Design the foot plate of a welded robot column. The datum is the swivel axis, with x to the rear.

The column is a 254 × 304.8 mm steel box from x −101.6 to 152.4, welded on top. Underneath, on 1 mm shims of Ø40, is a turning plate with M16 threads on Ø460 every 45°, none at 0°, and two 10 mm pins on the same circle: a round one at 80°, and at 260° a diamond pin, relieved toward the first. In that plate lies a Ø90 seal that must not climb out. A cable sleeve with a Ø71.5 rim comes up through its middle.

On top, a bellows frame covers the two front corner screws and needs M5 threads at x −198, y 0 and ±140. Two buffer posts need M10 at x −131, y −8 and 52. A motor neck begins at x 248.

Tilt reaches 7 kN·m and torque 3.45 kN·m, reversing all day. Yearly need: 200.

Tilt puts about 4 × 7,000 / (7 × 0.46) = 8.7 kN on the worst of seven screws, so this is a plain thick plate of weldable S235. It is laser-cut, and its underside is faced while it is still loose. It finishes at 18.5 mm.

Ø512 leaves 11 mm of metal outside the outer M5 threads and room for washers on the Ø460 circle. A flat at x 240 clears the motor neck by 8 mm.

The Ø84 bore passes the sleeve's rim with 6 mm all round and still overlaps the Ø90 seal by 3 mm, which keeps it down.

The two screws under the bellows frame are countersunk, so the frame lies flat. The other five have plain clearance holes. The pin holes are reamed last, from below, because welding moves the plate. The M5 threads are blind, and the M10 ones go through.

CAD program (CadQuery, mm):

```python
"""Column flange."""

import math
import cadquery as cq

FIT = 0.02  # a hole that grips a dowel or a bearing is so much under size, one that slides over it so much over
PITCH = {3: 0.5, 4: 0.7, 5: 0.8, 6: 1, 8: 1.25, 10: 1.5, 12: 1.75, 16: 2, 20: 2.5, 36: 1.5}
TAP_DRILL = {3: 2.5, 4: 3.3, 5: 4.2, 6: 5, 8: 6.8, 10: 8.5, 12: 10.2, 16: 14, 20: 17.5, 36: 34.5}
CLEAR = {3: 3.4, 4: 4.5, 5: 5.5, 6: 6.6, 8: 9, 10: 11, 12: 13.5, 16: 17.5, 20: 22}


def ring(pcd, count, start=0, x=0, y=0):
    """Points on a pitch circle."""
    turns = [math.radians(start + 360 * k / count) for k in range(count)]
    return [(x + pcd / 2 * math.cos(t), y + pcd / 2 * math.sin(t)) for t in turns]


def grid(xs, ys):
    return [(x, y) for x in xs for y in ys]


def both(v, about=0):
    return (about - v, about + v)


FLANGE, FLANGE_THICK, FLANGE_FLAT, FLANGE_BORE = 512, 18.5, 240, 84  # its bore's edge keeps the sleeve's seal down
FLANGE_SCREWS, FLANGE_DOWELS = ring(460, 8)[1:], ring(460, 2, 80)
SUNK_SCREWS = [FLANGE_SCREWS[2], FLANGE_SCREWS[4]]
COUNTERSINK = 34
HEADED_SCREWS = [p for p in FLANGE_SCREWS if p not in SUNK_SCREWS]
FRAME_SCREWS = grid((-198,), (-140, 0, 140))
FRAME_SCREW, FRAME_SCREW_DEPTH = 5, 12
STRIKER_U = -22
POST_AT = grid((-131,), both(30, -STRIKER_U))

flat_end = math.sqrt((FLANGE / 2) ** 2 - FLANGE_FLAT**2)

flange = (
    cq.Workplane("XY")
    .moveTo(FLANGE_FLAT, flat_end)
    .threePointArc((-FLANGE / 2, 0), (FLANGE_FLAT, -flat_end))
    .close()
    .extrude(FLANGE_THICK)
    .faces(">Z")
    .workplane(origin=(0, 0, 0))
    .pushPoints([(0, 0)])
    .hole(FLANGE_BORE)
    # screws
    .pushPoints(HEADED_SCREWS)
    .hole(CLEAR[16])
    # sunk screws
    .pushPoints(SUNK_SCREWS)
    .cskHole(CLEAR[16], COUNTERSINK, 90)
    # dowels
    .pushPoints(FLANGE_DOWELS)
    .hole(10 + FIT)
    # buffer posts
    .pushPoints(POST_AT)
    .hole(10)
    # frame screws: a blind thread's drill goes three pitches deeper
    .pushPoints(FRAME_SCREWS)
    .hole(FRAME_SCREW, FRAME_SCREW_DEPTH)
    .pushPoints(FRAME_SCREWS)
    .hole(TAP_DRILL[FRAME_SCREW], FRAME_SCREW_DEPTH + 3 * PITCH[FRAME_SCREW])
)

result = flange
```
